- Fits on the rear end of a cable tube in a robot joint, carries an encoder ring and clamps the tube's bearing. It comes off in service.
- z = 0 is the shim on that bearing's inner ring, rearward positive. The shim is 17.6 across; the bearing's outer ring turns separately from Ø18.1 outward.
- Tube: ground Ø14.99 up to z = 2.0, then M15 × 0.5 to its end at z = 6.8.
- A loose plastic liner, 12.9 × 11.9, lies in the tube and must be kept in, with about 0.5 mm for growth.
- Encoder ring: 34 × 20 × 1.5, front face at z = 4.3, bonded on.
- Turning screw heads pass at a radius of 15.6, up to z = 3.1.
- A fixed board with a 20 mm hole lies at z = 7.1 to 8.7; the next board starts at z = 13.7.
- Cables leave the tube here and twist a full turn either way.
- 400 a year.

One piece does three jobs if it is a nut: it clamps the bearing, carries the ring and guides the cables out. It is turned from 6061-T6 and anodised.

The front collar is 17.6 across, so it presses on the inner ring only. Its bore starts with a plain 15 mm pilot on the tube's ground seat, because a thread alone wouldn't centre an encoder ring. Five pitches of M15 × 0.5 follow, then a relief for the tool.

The collar widens to 28 behind the bearing, 1.6 clear of the passing screw heads. The ring sits there on a 19.96 pilot.

At z = 7.3 the bore steps down to 12. That is 0.5 beyond the tube's end, and the step keeps the liner in. The tail, 18.5 across, passes through the board's hole and ends at z = 10.8. Its mouth is rounded to 1.5 for the twisting cables, and two flats 17 apart take a spanner from behind. Medium thread locker keeps the nut from working loose, and still lets it come off.

The part in OpenSCAD (millimetres):

```openscad
// Output encoder hub. A nut that clamps the tube's bearing, carries the encoder ring and guides the cables out.

$fn = 96;
eps = 0.01;

BORE_D = 12;
BOND = 0.04;
EDGE = 0.3;  // lead-in and broken edge
SHAFT_END = 94;
TUBE_SEAT_D = 15;
TUBE_END = 101;
DISH_HUB_D = 18.5;
TRACK_S = 98.5;
OUTPUT_TRACK = [34, 20];
HUB_SHIM_OD = 17.6;
HUB_SHIM_T = 0.2;  // chosen from 0.1 to 0.5 to set the encoder ring's height
OUTPUT_HUB_S = SHAFT_END + HUB_SHIM_T;
OUTPUT_HUB_AF = 17;  // the hub is a nut on the tube, with two flats
OUTPUT_HUB_FLAT = 3;
THREAD_RELIEF = [15.2, 1.5];
MOUTH_S = 105;  // the tail's end, where the cables leave
REAR_MOUTH_R = 1.5;

OUTPUT_SEAT_Z = TRACK_S - OUTPUT_HUB_S;
OUTPUT_HUB_L = MOUTH_S - OUTPUT_HUB_S;
LINER_STOP_Z = TUBE_END + 0.5 - OUTPUT_HUB_S;
HUB_THREAD_END = LINER_STOP_Z - THREAD_RELIEF[1];

FLANGE_R = 28 / 2;
TRACK_R = (OUTPUT_TRACK[1] - BOND) / 2;
TRACK_TOP = OUTPUT_SEAT_Z + 1.4;

OUTPUT_HUB_OUTSIDE = [
    [HUB_SHIM_OD / 2, 0],
    [HUB_SHIM_OD / 2, 2.2],
    [FLANGE_R - EDGE, 2.2],
    [FLANGE_R, 2.2 + EDGE],
    [FLANGE_R, OUTPUT_SEAT_Z],
    [TRACK_R, OUTPUT_SEAT_Z],
    [TRACK_R, TRACK_TOP - EDGE],
    [TRACK_R - EDGE, TRACK_TOP],
    [DISH_HUB_D / 2, TRACK_TOP],
    [DISH_HUB_D / 2, OUTPUT_HUB_L - EDGE],
    [DISH_HUB_D / 2 - EDGE, OUTPUT_HUB_L]
];

// rounded mouth where the cables leave, from the top face into the bore
REAR_MOUTH = [
    for (i = [0 : 24])
        let (a = 90 + i * 90 / 24)
        [BORE_D / 2 + REAR_MOUTH_R + REAR_MOUTH_R * cos(a),
         OUTPUT_HUB_L - REAR_MOUTH_R + REAR_MOUTH_R * sin(a)]
];

// from the liner stop down to the lead-in
OUTPUT_HUB_INSIDE = [
    [BORE_D / 2, LINER_STOP_Z],
    [THREAD_RELIEF[0] / 2, LINER_STOP_Z],
    [THREAD_RELIEF[0] / 2, HUB_THREAD_END],
    [TUBE_SEAT_D / 2, HUB_THREAD_END],
    [TUBE_SEAT_D / 2, EDGE],
    [TUBE_SEAT_D / 2 + EDGE, 0]
];

module hub() {
    difference() {
        rotate_extrude()
            polygon(concat(OUTPUT_HUB_OUTSIDE, REAR_MOUTH, OUTPUT_HUB_INSIDE));

        // wrench flats
        for (side = [0, 180])
            rotate([0, 0, side])
                translate([OUTPUT_HUB_AF / 2, -DISH_HUB_D / 2, OUTPUT_HUB_L - OUTPUT_HUB_FLAT])
                    cube([DISH_HUB_D, DISH_HUB_D, OUTPUT_HUB_FLAT + eps]);
    }
}

hub();
```
